A six-axis arm stands on a welded pedestal whose top slopes 25°. This part is that top. One per cell, 120 a year.

Datum: where the arm's first axis meets the top face; x runs level, y up the slope.

- The arm rests on three pads, about 65 mm square, centred at (−225.2, −130), (225.2, −130) and (0, 260). An M16 bolt comes down through each.
- At the last two points a locating sleeve, 24 mm outside, stands 7.5 mm deep in this part.
- Below are three upright plates, 12 mm thick, starting at x = −365, 20 and 373. They run from y = −240 to 325.

In a hard stop the arm tips with 8,650 N·m and twists with 4,900 N·m. At 2 m reach, the seat's own give should move the tool by less than 1.5 mm.

Stiffness decides here, not strength. Tipping sideways lifts one of the two lower bolts and presses on the other pad, each with 8,650 / 0.45 = 19 kN. Both lie between uprights, up to 373 mm apart. If 300 mm of width shares the load, 30 mm of steel gives nearly 0.12 mm at each, or 2,000 × 0.23 / 450 = 1.0 mm at the tool. A 20 mm plate would give 3.4 times as much and miss the limit.

So it is S235 plate, 30 mm thick, flame cut to 780 × 597 mm. It overhangs the uprights by at least 15 mm all round, which leaves a ledge for the welds.

The three M16 threads go right through, so no nuts are needed inside the pedestal. Around two of them, 24 mm seats are reamed 8 mm deep for the sleeves. These stand 450 mm apart, so the twist loads each with 10.9 kN, or about 60 MPa on the seat's wall. All holes are made in one jig.

Two blind 24 mm holes, 12 mm deep, lie near the lower edge.

The model, in FreeCAD:

```python
"""Seat plate."""

import math
import FreeCAD as App
import Part
from FreeCAD import Vector

FOOT_TURN = 210
Z = Vector(0, 0, 1)
REAM_STOCK = 0.3


def polar(radius, angle, centre=(0, 0)):
    return centre[0] + radius * math.cos(math.radians(angle)), centre[1] + radius * math.sin(math.radians(angle))


def turned(profile):
    """Revolves (radius, z) points about the z axis."""
    points = [Vector(r, 0, z) for r, z in profile]
    return Part.Face(Part.makePolygon(points + points[:1])).revolve(Vector(0, 0, 0), Z, 360)


def drill(d, depth, tip, over=1):
    r = d / 2
    point = -depth - r / math.tan(math.radians(tip / 2))
    return turned([(0, point), (r, -depth), (r, over), (0, over)])


def ream(d, depth, tip, over=1):
    r = d / 2
    core, floor = round(d - REAM_STOCK, 1) / 2, -depth - 0.52
    point = floor - core / math.tan(math.radians(tip / 2))
    return turned([(0, point), (core, floor), (core, -depth), (r, -depth), (r, over), (0, over)])


LUG_R = 260
LUG_ANGLES = (0, 120, 240)
LUG_POINTS = [polar(LUG_R, a) for a in LUG_ANGLES]
LOCATED, LOCATOR_D, LOCATOR_DEEP = LUG_POINTS[1:], 24, 8  # two of the bolts pass through locating sleeves


def spun(points, angle):
    c, s = math.cos(math.radians(angle)), math.sin(math.radians(angle))
    return [(u * c - v * s, u * s + v * c) for u, v in points]


SEAT_THICK = 30
SEAT_PLATE = Part.makeBox(780, 597, SEAT_THICK, Vector(-380, -257, -SEAT_THICK))
uprights = [e for e in SEAT_PLATE.Edges if e.BoundBox.ZLength > SEAT_THICK / 2]
part = SEAT_PLATE.makeFillet(6, uprights)

SEAT_HOLES = [Part.makeCylinder(8, SEAT_THICK + 2, Vector(x, y, -SEAT_THICK - 1)) for x, y in spun(LUG_POINTS, FOOT_TURN)]
LOCATOR_HOLES = [ream(LOCATOR_D, LOCATOR_DEEP, 118).translated(Vector(x, y, 0)) for x, y in spun(LOCATED, FOOT_TURN)]
SPARE_HOLES = [drill(24, 12, 118).translated(Vector(x, y, 0)) for x, y in [(-150, -215), (-40, -228)]]

for tool in SEAT_HOLES + LOCATOR_HOLES + SPARE_HOLES:
    part = part.cut(tool)

result = part
Part.show(result)
```
